The fixed shaft of a hub motor is held under a suspension arm. This part presses it into the arm and must let a dealer take the motor out downward.

Sizes are from the shaft's axis; y is fore and aft, z up.
- Shaft: 16.98 diameter, with two flats 15 apart that face up and down.
- Arm: aluminium, 25 thick along the shaft. Its flat underside is at z 0.5, with a recess that takes the shaft's upper half, and two M6 threads 12 deep at y ±17.
- The arm's legs leave 58 fore and aft; 40 is free below the axis.
- Motor torque: 18 N m peak, either way.
- Worst wheel load: 700 N upward, 50 outboard of the arm's middle.
- Splashes from wet floors.
- 2,000 a year.

Torque must pass through the flats, so the part is a block with a flat-bottomed jaw, drawn up by two M6 screws. It is sawn 52 mm long from 25 × 20 flat bar of 6061-T6. Jaw and holes are milled in one set-up, and the block is anodised.

The jaw is 17.1 mm wide, 0.12 more than the shaft, and 7 mm deep. Its floor meets the lower flat while 1 mm still separates block and arm, so the screws squeeze the shaft and not the arm.

With 6 kN in each screw, flats 8 mm wide resist 12 kN × 4 mm = 48 N m before the shaft rocks, against 18. The 13 mm left under the jaw then bends with about 130 MPa, half the alloy's yield. Over the 25 mm length the same force holds 150 N m against the wheel's tilting load.

CAD program (CadQuery, mm):

```python
"""Shaft clamp."""

import cadquery as cq

CLEAR = {2: 2.4, 3: 3.4, 4: 4.5, 5: 5.5, 6: 6.6}  # clearance holes by thread
BEARING_BORE = 17
SHAFT_FLATS = 15
ARM_T = 25
CLAMP_L = 52
CLAMP_H = 20
CLAMP_GAP = 1
CLAMP_SCREWS = 34
JAW_W = BEARING_BORE + 0.1

clamp = (
    cq.Workplane("XY")
    .workplane(offset=-CLAMP_GAP / 2)
    .rect(ARM_T, CLAMP_L)
    .extrude(-CLAMP_H)
    .cut(cq.Workplane("XY").box(ARM_T, JAW_W, SHAFT_FLATS))
    .faces("<Z")
    .workplane(origin=(0, 0, 0))
    .pushPoints([(0, -CLAMP_SCREWS / 2), (0, CLAMP_SCREWS / 2)])
    .hole(CLEAR[6])
)

result = clamp
```
